A thin servo moves the aileron from inside a drone's right wing. This part holds it above an opening in the lower skin. Origin: the middle of the servo's arm, on its output axis; x outboard, y aft, z up, mm.

- Servo body: x -34 to -4, y ±15, z ±5. The arm swings downward at x 0.
- Three ears, z -5 to -3.5, at (-14, ±18.5) and (-37.5, 0). Screws 2.2 x 9.5 pass through cover and ears.
- Cover: 50 x 46 x 1, centred at x -17, directly under the ears.
- Lower skin: inside face near z -4.8, gently curved; opening 51 x 47 round the cover.
- Upper skin: inside face near z 17.
- Webs: 28 ahead and 29 behind.
- The servo's plug needs a 13 x 7 passage toward the root, at y 3 to 16.
- Peak torque: 1 N m.
- Damp, -20 to 60 °C. 100 a year.

The servo must come out from below for service, so the frame is a pocket that opens downward and is bonded to the lower skin. It has a stepped inside and a curved underside, which suits PA12 powder printing; the surface stays bare for glue.

Its outline is 58 x 54 mm. This fits between the webs and leaves a land about 3.7 mm wide round the cover's recess for bonding to the skin. The underside follows the skin's curve.

The servo's well has 0.3 mm of play at its sides and runs on to x 4, so the arm can swing. A ledge at z -3.5 carries the ears. At 1 N m, the screws 37 mm apart see about 27 N. They cut their own thread in 1.7 mm holes, with about 7 mm of bite.

The roof over the servo is 1.1 mm thick and stays well clear of the upper skin. A 13 x 7 mm tunnel leads the plug toward the root.

CAD program (build123d, mm):

```python
"""Servo frame right.

Drawn in the wing's frame: x = 0 at the wing's root and outboard toward -x, y aft from the root's leading edge, z up from the chord plane.
The brief's origin, the middle of the servo's arm, lies at about (-665, 166.3, -2.4), and the brief's y axis rises 3.3 degrees toward the rear.
"""

import functools
import math
from build123d import *

GLUE = 0.1  # bond line
ROOT_CHORD = 276
SWEEP = 0.085
TAPER = 0.112
WING_THICK, WING_CAMBER, EDGE = 0.14, 0.022, 1.0  # EDGE: half the trailing edge
SKIN = 1.0
RIB_END = 0.93
AILERON = (612, 982)
AILERON_Y = 208
AILERON_Z = 2.9
AILERON_HORN = 665
SERVO, SERVO_EARS, SERVO_COVER, COVER_X, COVER_T = (30, 30, 10), [(-14, 18.5), (-14, -18.5), (-37.5, 0)], (50, 46), -17, 1
LEAD_TUNNEL = (13, 7)  # the servo's plug passes it, and lies behind it with its spare lead
PUSHROD = 42


def block(x0, x1, y0, y1, z0, z1):
    return Solid.make_box(x1 - x0, y1 - y0, z1 - z0, Plane((x0, y0, z0)))


def lofted(sections, ruled=False):
    return Solid.make_loft([s.outer_wire() for s in sections], ruled)


def curve(points, periodic=False):
    return Edge.make_spline([Vector(p) for p in points], periodic=periodic, parameters=list(range(len(points) + periodic)))


def closed(*edges):
    """A face from curves that run head to tail, with straight lines across the gaps."""
    gaps = [Edge.make_line(a @ 1, b @ 0) if (a @ 1 - b @ 0).length > 1e-5 else None for a, b in zip(edges, edges[1:] + edges[:1])]
    return Face(Wire([e for two in zip(edges, gaps) for e in two if e]))


def foil_point(r, chord, thick, camber=0.0, depth=0.0, edge=EDGE):
    """A point of a four-digit aerofoil: r runs from -1 (trailing edge, below) by 0 (nose) to 1 (trailing edge, above)."""
    def outside(r):
        u = r * r
        half = 5 * thick * chord * (0.2969 * abs(r) - 0.126 * u - 0.3516 * u ** 2 + 0.2843 * u ** 3 - 0.1036 * u ** 4) + edge * u
        return Vector(0, u * chord, 5.2 * camber * chord * u * (1 - u) * (1 - u / 2) + math.copysign(half, r))
    way = (outside(r + 1e-5) - outside(r - 1e-5)).normalized()
    return outside(r) + Vector(0, way.Z, -way.Y) * depth


def foil_curve(x, row, start, end, depth=0.0, count=28):
    lead, chord, thick, camber, edge = row
    return curve([Vector(x, lead, 0) + foil_point(start + (end - start) * k / count, chord, thick, camber, depth, edge) for k in range(count + 1)])


def foil(x, row, depth=0.0, to=1.0):
    """An aerofoil across x, so deep under its outside, cut off at the share to of its chord. row: leading edge, chord, thickness, camber, edge."""
    return closed(foil_curve(x, row, -math.sqrt(to), math.sqrt(to), depth))


def wing_row(x):
    return SWEEP * x, ROOT_CHORD - TAPER * x, WING_THICK, WING_CAMBER, EDGE


def surface_z(row, y, side, depth=0.0):
    lead, chord, thick, camber, edge = row
    return foil_point(side * math.sqrt((y - lead) / chord), chord, thick, camber, depth, edge).Z


def wing_body(x0, x1, depth=0.0, to=1.0):
    return lofted([foil(x, wing_row(x), depth, to) for x in (x0, x1)], ruled=True)


def servo_place(hinge, row):
    """Where a servo lies, flush with the underside and a pushrod's length ahead of the hinge; x is its output's axis."""
    y = hinge.position.Y - PUSHROD
    rise = surface_z(row, y, -1) + SERVO[2] / 2 + COVER_T - 0.2 - hinge.position.Z
    slope = math.degrees(math.atan2(surface_z(row, y + 20, -1) - surface_z(row, y - 20, -1), 40))
    return hinge * Pos(0, -math.sqrt(PUSHROD ** 2 - rise ** 2), rise) * Rot(X=slope)


AILERON_HINGE = Pos(AILERON_HORN, AILERON_Y, AILERON_Z)
WING_SERVO = servo_place(AILERON_HINGE, wing_row(AILERON_HORN + COVER_X))


def servo_block(place):
    return place * block(COVER_X - SERVO_COVER[0] / 2 - 4, COVER_X + SERVO_COVER[0] / 2 + 4, -SERVO_COVER[1] / 2 - 4, SERVO_COVER[1] / 2 + 4, -15, SERVO[2] / 2 + 1.3)


def servo_pocket(place):
    """Room for a wing servo of 30 x 30 x 10, its ears, arm, cover and lead."""
    with BuildPart() as pocket:
        with BuildSketch(Plane.XY.offset(1.5 - SERVO[2] / 2)):
            with Locations((COVER_X, 0)):
                RectangleRounded(SERVO_COVER[0] + 0.6, SERVO_COVER[1] + 0.6, 4.3)
        extrude(amount=-12)
        add(block(-SERVO[0] - 4.3, 4, -SERVO[1] / 2 - 0.3, SERVO[1] / 2 + 0.3, -SERVO[2], SERVO[2] / 2 + 0.2))
        add(block(-SERVO[0] - 20, -SERVO[0], 3, 3 + LEAD_TUNNEL[0], -LEAD_TUNNEL[1] / 2, LEAD_TUNNEL[1] / 2))
        with Locations(*SERVO_EARS):
            Cylinder(0.85, 9)
    return place * pocket.part


@functools.cache
def make_servo_frame_left():
    with BuildPart() as frame:
        add(servo_block(WING_SERVO))
        add(wing_body(AILERON[0] - 10, AILERON_HORN + 20, SKIN + GLUE, RIB_END), mode=Mode.INTERSECT)
        add(servo_pocket(WING_SERVO), mode=Mode.SUBTRACT)
    return frame.part


part = make_servo_frame_left()

result = part.mirror(Plane.YZ)
```
